This is the housing of a replaceable air valve that screws by hand, at 0.3 N m, into a PTFE port of a solvent bottle's cap. With z = 0 at the port's mouth, the 1/4-28 UNF thread is full down to -5.74 mm, and a soft flat floor with a 3.3 mm hole lies at -8.5 mm, in a 5.5 mm bore. It must seal there even after the floor has crept. A nut with a 9.3 mm head stands 22 mm away and rises to 21.4 mm while fingers unscrew it.

The housing takes a welded PP valve seat (plug 13.6 mm) and above it a welded PP lid (plug 17.5 mm), with ledges 1.8 mm apart. A 9.6 x 0.5 mm rubber disc lies under the seat's ring, which is 1.0 mm above the lower ledge, and must be dished upwards by 0.3 mm. The lid's top, 3.7 mm above its ledge, may be knocked sideways with 10 N. Make 20,000 a year.

The head has to clear the fingers on the nut, so it sits on a stem about 8 mm thick, with its underside 23 mm above the port. A knock then bends the thread's root with a 29 mm lever: 290 N mm on 12.6 mm³ is 23 MPa. Plain PP would have little margin, so the body is PP with 30% glass, which still welds to PP. It is moulded, with two slides for stem and thread.

A hollow nose, 5.2 mm wide, reaches 9.2 mm below the shoulder. It lands on the floor while the shoulder is still 0.67 mm clear, so it can follow 0.36 mm of creep before the port's full thread ends.

The head is a hexagon with round corners, 22 mm across them: 0.3 N m takes about 14 N a side. Inside are two stepped sockets, each with a pilot bore, a wall that melts by 0.2 mm a side, and a ledge.

Three arms carry a 1.2 mm post over the throat. Its tip is 0.8 mm above the lower ledge, 0.3 mm higher than the flat disc's underside.

CAD program (CadQuery, mm):

```python
"""Valve body: z = 0 at the stem's shoulder, 0.67 mm above the port's mouth once screwed home."""

from math import cos, radians, tan
import cadquery as cq

DRAFT, ROOT_R = tan(radians(0.75)), 0.4
UNF_D = 6.35
TIP_CHAMFER = 0.45  # starts the male threads
PORT_DEPTH = 8.5
WELD_BITE, PILOT_PLAY, PILOT_H = 0.2, 0.05, 0.4
TRAP_H = 0.4
PLATE_D, SEAT_WELD_H, LID_RIM_D, LID_WELD_H = 13.6, 1, 17.5, 0.7
STEM_D, STEM_TOP_D, STEM_H, STEM_CHAMFER, FLARE_R = 7.8, 8.5, 19, 0.15, 4
HEAD_AF, HEAD_D, HEAD_Z, HEAD_H, HEAD_EDGE_R = 20.2, 22, 22.6, 3.2, 0.3
RECESS_STEP_D, RECESS_STEP_H = 18.6, 0.3
FLARE_D, NECK_R, VALVE_THREAD = 20, 0.2, 6.5
VALVE_NOSE_D = 5.2
VALVE_TAKE_UP = 0.7  # room under the shoulder before the nose beds in, so that each new valve can follow the floor
OUTLET_D, THROAT_D, THROAT_Z = 3.2, 2.6, 19.2
ARMS, ARM_L, ARM_H, POST_D = 3, 4.5, 2, 1.2  # the arms carry the membrane's post over the throat
RIB_W, CHAMBER_D = 0.9, 11
HEAD_TOP_Z = HEAD_Z + HEAD_H
LID_LEDGE_Z = HEAD_TOP_Z - RECESS_STEP_H - PILOT_H - LID_WELD_H - TRAP_H
SEAT_LEDGE_Z = LID_LEDGE_Z - PILOT_H - SEAT_WELD_H - TRAP_H
VALVE_NOSE_Z = -PORT_DEPTH - VALVE_TAKE_UP
SEAT_Z = 1
MEMBRANE_H = 0.5
PRELOAD = 0.3
POST_Z = SEAT_LEDGE_Z + SEAT_Z - MEMBRANE_H + PRELOAD


def profile(*corners):
    """A half section through corners (radius, z); a third number rounds that corner."""
    points = [corner[:2] for corner in corners]
    half = cq.Sketch().polygon(points + points[:1])
    for r, z, radius in (corner for corner in corners if len(corner) == 3):
        half = half.vertices(cq.selectors.NearestToPointSelector((r, z, 0))).fillet(radius).reset()
    return cq.Workplane("XZ").placeSketch(half)


def weld_socket(d, ledge, weld_h):
    """Corners of the socket for a welded plug of diameter d: the wall that melts, its lead-in and the pilot bore."""
    wall, pilot, mouth = d / 2 - WELD_BITE, d / 2 + PILOT_PLAY, ledge + TRAP_H + weld_h
    return (wall, ledge), (wall, mouth - WELD_BITE), (pilot, mouth), (pilot, mouth + PILOT_H)


# Hexagonal head with round corners
body = (
    cq.Workplane("XY", origin=(0, 0, HEAD_Z))
    .polygon(6, HEAD_AF / cos(radians(30)))
    .workplane(offset=HEAD_H)
    .polygon(6, (HEAD_AF - 2 * DRAFT * HEAD_H) / cos(radians(30)))
    .loft(ruled=True)
    .intersect(
        profile((0, HEAD_Z), (HEAD_D / 2, HEAD_Z), (HEAD_D / 2 - DRAFT * HEAD_H, HEAD_TOP_Z), (0, HEAD_TOP_Z)).revolve()
    )
    .faces(">Z")
    .edges()
    .fillet(HEAD_EDGE_R)
)

# Sealing nose, 1/4-28 thread and flared stem
body = body.union(
    profile(
        (0, VALVE_NOSE_Z),
        (VALVE_NOSE_D / 2 + DRAFT * (VALVE_NOSE_Z + VALVE_THREAD), VALVE_NOSE_Z),
        (VALVE_NOSE_D / 2, -VALVE_THREAD),
        (UNF_D / 2, TIP_CHAMFER - VALVE_THREAD),
        (UNF_D / 2, 0, NECK_R),
        (STEM_D / 2 - STEM_CHAMFER, 0),
        (STEM_D / 2, STEM_CHAMFER),
        (STEM_TOP_D / 2, STEM_H, FLARE_R),
        (FLARE_D / 2, HEAD_Z),
        (0, HEAD_Z),
    ).revolve()
)

# Bore, chamber, and the sockets of seat and lid
body = body.cut(
    profile(
        (0, VALVE_NOSE_Z),
        (OUTLET_D / 2, VALVE_NOSE_Z),
        (THROAT_D / 2, THROAT_Z),
        (CHAMBER_D / 2, SEAT_LEDGE_Z),
        *weld_socket(PLATE_D, SEAT_LEDGE_Z, SEAT_WELD_H),
        *weld_socket(LID_RIM_D, LID_LEDGE_Z, LID_WELD_H),
        (RECESS_STEP_D / 2, HEAD_TOP_Z - RECESS_STEP_H),
        (RECESS_STEP_D / 2, HEAD_TOP_Z),
        (0, HEAD_TOP_Z),
    ).revolve()
)

# Arms and the post that presses the membrane
arm = (
    cq.Workplane("XY", origin=(0, 0, THROAT_Z))
    .rect(ARM_L, RIB_W, centered=(False, True))
    .extrude(ARM_H)
)
for i in range(ARMS):
    body = body.union(arm.rotate((0, 0, 0), (0, 0, 1), i * 360 / ARMS))
body = body.union(
    profile((0, THROAT_Z), (POST_D / 2, THROAT_Z), (POST_D / 2, POST_Z, ROOT_R), (0, POST_Z)).revolve()
)

result = body
```
